Tilting frame of a rover's camera head, turned by a servo on the left and running on a small bearing on the right. Datum: tilt axis (x, right), z toward the head; mm.

- Servo disc face at x −29.9, four M3 threads on a 14 mm circle at 45°; centre screw head 5.7 across. Up to 1.3 N m.
- Bearing 7 outside, from x 20.4 to 23.4.
- A balance spring's 1.8 mm wire hooks in on the right at y 8, z 23.5.
- The head's arm stands on top at z 44, with M3 screws at x −19 and −8, y ±5. Their lock nuts, 4 high and 6.4 across corners, sit under the platform.
- The fixed servo wall, from x −14.3 to −12.4, reaches 40.7 from the axis and must pass inside at every tilt.
- Both ends must line up, or the bearing binds.
- Wet; knocks; five a year.

Two supports and a platform between them make a U. One strip of 1.9 mm 5052-H32, laser-cut, folded twice and painted, is a light way to get it without tooling.

The legs stand 51.3 mm apart: the left one lies on the servo disc, the right one in the bearing's width. The web's underside is 42.1 mm from the axis, so the servo wall passes with 1.4 mm to spare, and its top gives the arm its seat at 44 mm. The arm's nuts hang down to 38.1 mm, but the wall runs between their two rows with 1.2 mm to spare.

The strip is 22 mm wide. The servo's 1.3 N m bends a leg edgewise, where even beside its 6 mm holes it sees only about 9 MPa. The web has it harder: between the left leg and the arm's foot it is twisted, with up to about 52 MPa of shear, still under half of the 110 MPa or so at which 5052-H32 yields in shear. The leg ends are rounded about the axis.

Folding is only true to a few tenths, so the bearing's seat is reamed to 7.03 mm after bending, in line with the servo's side, and the bearing is glued in. A 6.4 mm hole on the left lets a key reach the servo's centre screw.

The model, in CadQuery:

```python
"""Tilt yoke. The tilt axis is x; the web lies toward +z."""

from math import cos, radians, sin
import cadquery as cq

sheet, bend_r = 1.9, 2                      # nearest stock to 2 mm sheet
clear3 = 3.4
horn_top = 15.6
horn_holes = [(7 * cos(radians(a)), 7 * sin(radians(a))) for a in (45, 135, 225, 315)]
servo_u = -14.3
idler_u = 17
idler_d = 7
spline_screw_room = 6.4
idler_seat, idler_washer_t = idler_d + 0.03, 0.5
yoke_left, yoke_right, yoke_l, yoke_w = servo_u - horn_top, idler_u + sheet + idler_washer_t + 2, 44, 22
fin_screws = [(u, s) for u in (-19, -8) for s in (-5, 5)]
balance_r = 8
balance_leg = 23.5
balance_hole = 2


def block(left, right, top, r):
    """A block across the yoke's width, with its two upper bends rounded."""
    return (
        cq.Workplane("XY", origin=(left, 0, -yoke_w / 2))
        .box(right - left, yoke_w, top + yoke_w / 2, centered=(False, True, False))
        .edges("|Y and >Z")
        .fillet(r)
    )


yoke = (
    block(yoke_left - sheet, yoke_right + sheet, yoke_l, bend_r + sheet)
    .edges("|X and <Z")
    .fillet(10)
    .cut(block(yoke_left, yoke_right, yoke_l - sheet, bend_r))
)

horn_cuts = (
    cq.Workplane("YZ")
    .circle(spline_screw_room / 2)
    .pushPoints(horn_holes)
    .circle(clear3 / 2)
    .extrude(-40)
)
idler_cuts = (
    cq.Workplane("YZ")
    .circle(idler_seat / 2)
    .pushPoints([(balance_r, balance_leg)])
    .circle(balance_hole / 2)
    .extrude(40)
)
leg_cuts = cq.Workplane("YZ").pushPoints([(0, 18), (0, 29)]).circle(3).extrude(40, both=True)
web_cuts = (
    cq.Workplane("XY")
    .workplane(offset=yoke_l)
    .pushPoints(fin_screws + [(14, -5), (14, 5)])
    .circle(clear3 / 2)
    .extrude(-sheet)
)

result = yoke.cut(horn_cuts).cut(idler_cuts).cut(leg_cuts).cut(web_cuts)
```
